This end piece carries a 400 W servo motor on its machine and holds the bearing that locates the rotor; 60,000 are needed a year. Measured rearward from the mounting face, the machine wants a 60 mm square, a 50 h7 pilot 3 mm high and four M5 socket screws on a 70 mm circle; a 15 mm shaft leads to a 15 × 35 × 11 bearing whose front lies at 0.5, with a circlip 21.5 across just ahead of it and a clamp ring, 48.6 across and 2 thick, behind it, drawn up from the front by three M3 screws at radius 21. The frame, bored 53, meets the piece at 12, with four M3 tie screws at (15, −25.5) and its quarter turns and a 2 mm pin at (−10.5, −27.3), while the winding starts at 15.4; the bearing brings 340 N across and 180 N forward, and the frame 3.82 N m.

Pilot, bearing seat and frame spigot must share one axis, while the rest is only walls and ribs. I die cast it in A380 and turn those faces, leaving at least 0.3 mm of stock on them.

The bearing sits in a 35.008 mm bore against a lip relieved to 30 mm, so the lip touches the outer ring only and clears the circlip. The seat is 0.15 mm shallower than the bearing, which makes the clamp ring press on the bearing first. Counterbores 2.7 mm deep sink the clamp screws' heads below the pilot's face.

Three curved pockets, 3.8 mm wide at the mouth, surround the bearing's boss. They thin the metal there to a wall of 2.4 mm round the bearing and about 6 mm outside, and leave a rib at each clamp screw. Recessed corners give the M5 heads about 1 mm of room beside the walls. The tie screws get 9 mm of thread in blind holes, so water can't follow them in from the mounting face. A spigot 3 mm long, 0.03 mm under the frame's bore, centres the frame.

The part in CadQuery (millimetres):

```python
"""Front bracket."""

import math
import cadquery as cq

SIDE = 60
FLAT = 19.5  # from the axis to the walls of the corner recesses, which clear an M5 socket head
RECESS_R = 5
RIDGE_R = 1.5
FRAME_AT = 12
SCREW_X, SCREW_Y = 15, 25.5  # one ridge of each corner takes a tie screw; the other, at COVER_SCREWS, is only cored to save metal, and no screw enters it
DRAFT, CORE_DRAFT = 1, 2  # outside and inside of the castings
STOCK = 0.5  # machining stock
CAST_R = 0.6  # inside corners of the castings
LEAD_IN = 0.4
PLAY = 0.03  # taken off a spigot's diameter
DOWEL = (-10.5, -27.3)
DOWEL_D = 2
DOWEL_SUNK = 4.5
FLANGE_T, FLANGE_R, FLANGE_BLEND = 6, 3, 0.8
PILOT_D, PILOT_H = 49.99, 3
BOLT_CIRCLE, BOLT_HOLE = 70, 5.5
FRONT_BEARING = (15, 35, 11, 21.4)  # 6202
FRONT_BEARING_AT = 0.5
FRONT_PLAY = 0.008
RETAINER_NIP = 0.15
RETAINER_SCREW_R = 21
RETAINER_SCREW_COUNT = 3
FRONT_SEAT_D, FRONT_SPIGOT_L = 53, 3
SHAFT_HOLE, LIP_RELIEF_D, LIP_RELIEF = 16, 30, 1.5  # the lip bears on the outer ring only, and clears the circlip
RECESS_D, RETAINER_HOLE, RETAINER_HEAD_HOLE, RETAINER_HEAD_DEPTH = 49, 3.4, 6, 2.7  # for the retainer and its screws
POCKET_R, POCKET_W, POCKET_ARC, POCKET_FLOOR = 21.8, 3.8, 92, 2
LIGHTENING_D, LIGHTENING_DEPTH = 3.8, 9
TIE_D = 3
TIE_THREAD_L = 9
TIE_DRILL_L = 9.8
PITCH = {2: 0.4, 2.5: 0.45, 3: 0.5}


def polar(r, angle):
    return r * math.cos(math.radians(angle)), r * math.sin(math.radians(angle))


def lean(height, angle):
    return height * math.tan(math.radians(angle))


def tap_drill(thread):
    return thread - PITCH[thread]


def pinwheel(x, y):
    return [(x, y), (-y, x), (-x, -y), (y, -x)]


COVER_SCREWS = pinwheel(SCREW_X, SCREW_Y)
TIE_SCREWS = pinwheel(-SCREW_X, SCREW_Y)
BOLTS = pinwheel(*polar(BOLT_CIRCLE / 2, 45))
RETAINER_SCREWS = [polar(RETAINER_SCREW_R, 90 + 360 / RETAINER_SCREW_COUNT * k) for k in range(RETAINER_SCREW_COUNT)]


def level(z):
    return cq.Workplane("XY", origin=(0, 0, z))


def body_outline():
    """The body's section: a square with a recess in each corner."""
    return (
        cq.Sketch()
        .rect(SIDE, SIDE)
        .rarray(SIDE, SIDE, 2, 2)
        .rect(SIDE - 2 * FLAT, SIDE - 2 * FLAT, mode="s")
        .reset()
        .vertices("not (>X or <X or >Y or <Y)")
        .fillet(RECESS_R)
        .reset()
        .vertices(">X or <X or >Y or <Y")
        .fillet(RIDGE_R)
        .reset()
    )


FRONT_END = FRAME_AT + FRONT_SPIGOT_L
RETAINER_AT = FRONT_BEARING_AT + FRONT_BEARING[2]
RECESS_AT = RETAINER_AT - RETAINER_NIP
FRONT_BORE = FRONT_BEARING[1] + FRONT_PLAY

# The drafted body and its flange, cast with stock on both ends and faced to length
parting, face = -STOCK, FRAME_AT + STOCK
body = level(parting).placeSketch(body_outline()).extrude(face - parting, taper=DRAFT)
flange = cq.Sketch().rect(SIDE, SIDE).vertices().fillet(FLANGE_R).reset()
bracket = (
    level(parting)
    .rect(2 * SIDE, 2 * SIDE)
    .extrude(FLANGE_T + STOCK)
    .union(body)
    .edges(cq.selectors.BoxSelector((-SIDE / 2 - 1, -SIDE / 2 - 1, FLANGE_T - 0.1), (SIDE / 2 + 1, SIDE / 2 + 1, FLANGE_T + 0.1), boundingbox=True))
    .fillet(FLANGE_BLEND)
    .intersect(level(parting).placeSketch(flange).extrude(face - parting, taper=DRAFT))
    .intersect(level(0).rect(2 * SIDE, 2 * SIDE).extrude(FRAME_AT))
)

# Pilot and spigot
pilot = level(-PILOT_H).circle(PILOT_D / 2).extrude(PILOT_H).edges("<Z").chamfer(LEAD_IN)
spigot = level(FRAME_AT).circle((FRONT_SEAT_D - PLAY) / 2).extrude(FRONT_SPIGOT_L).edges(">Z").chamfer(LEAD_IN)
bracket = bracket.union(pilot).union(spigot)

# Bearing seat, with the relief behind its lip
FRONT_SEAT = [(RECESS_D / 2 + LEAD_IN, FRONT_END), (RECESS_D / 2, FRONT_END - LEAD_IN), (RECESS_D / 2, RECESS_AT), (FRONT_BORE / 2 + LEAD_IN, RECESS_AT), (FRONT_BORE / 2, RECESS_AT - LEAD_IN),
              (FRONT_BORE / 2, FRONT_BEARING_AT), (SHAFT_HOLE / 2, FRONT_BEARING_AT), (SHAFT_HOLE / 2, -PILOT_H - 1)]
seat = cq.Workplane("XZ").polyline([(0, FRONT_END), *FRONT_SEAT, (0, -PILOT_H - 1)]).close().revolve(360, (0, 0, 0), (0, 1, 0))
relief = cq.Workplane(
    obj=cq.Solid.makeCone(LIP_RELIEF_D / 2, LIP_RELIEF_D / 2 + 0.1, LIP_RELIEF + STOCK, cq.Vector(0, 0, FRONT_BEARING_AT - LIP_RELIEF), cq.Vector(0, 0, 1))
).faces("<Z").edges().fillet(CAST_R)
bracket = bracket.cut(seat).cut(relief)

# between the bearing's boss and the wall, with a rib for each of the retainer's screws
shelf = RECESS_AT + STOCK
inner, outer, half_arc = POCKET_R - POCKET_W / 2, POCKET_R + POCKET_W / 2, POCKET_ARC / 2
pocket = (
    level(shelf)
    .moveTo(*polar(outer, -half_arc))
    .threePointArc((outer, 0), polar(outer, half_arc))
    .tangentArcPoint(polar(inner, half_arc), relative=False)
    .threePointArc((inner, 0), polar(inner, -half_arc))
    .tangentArcPoint(polar(outer, -half_arc), relative=False)
    .close()
    .extrude(POCKET_FLOOR - shelf, taper=CORE_DRAFT)
    .faces("<Z")
    .edges()
    .fillet(0.8)
)
for k in range(RETAINER_SCREW_COUNT):
    bracket = bracket.cut(pocket.rotate((0, 0, 0), (0, 0, 1), -90 + 360 / RETAINER_SCREW_COUNT * k))

# Cored holes
for x, y in RETAINER_SCREWS:
    core = cq.Solid.makeCone(RETAINER_HOLE / 2, RETAINER_HOLE / 2 + lean(shelf - POCKET_FLOOR, CORE_DRAFT), shelf - POCKET_FLOOR)
    bracket = bracket.cut(cq.Workplane(obj=core).translate((x, y, POCKET_FLOOR)))
for x, y in COVER_SCREWS:
    core = cq.Solid.makeCone(LIGHTENING_D / 2 - lean(LIGHTENING_DEPTH, 3), LIGHTENING_D / 2, LIGHTENING_DEPTH)
    bracket = bracket.cut(cq.Workplane(obj=core).translate((x, y, face - LIGHTENING_DEPTH)))

# Drilled holes
bracket = (
    bracket.copyWorkplane(cq.Workplane(cq.Plane((0, 0, -PILOT_H), (1, 0, 0), (0, 0, -1))))
    .pushPoints([(x, -y) for x, y in RETAINER_SCREWS])
    .cboreHole(RETAINER_HOLE, RETAINER_HEAD_HOLE, RETAINER_HEAD_DEPTH)
)
bracket = (
    bracket.copyWorkplane(level(FRAME_AT))
    .pushPoints([DOWEL])
    .hole(DOWEL_D, DOWEL_SUNK)
    .pushPoints(BOLTS)
    .hole(BOLT_HOLE)
    .pushPoints(TIE_SCREWS)
    .hole(TIE_D, TIE_THREAD_L)
    .pushPoints(TIE_SCREWS)
    .hole(tap_drill(TIE_D), TIE_DRILL_L)
)

result = bracket
```
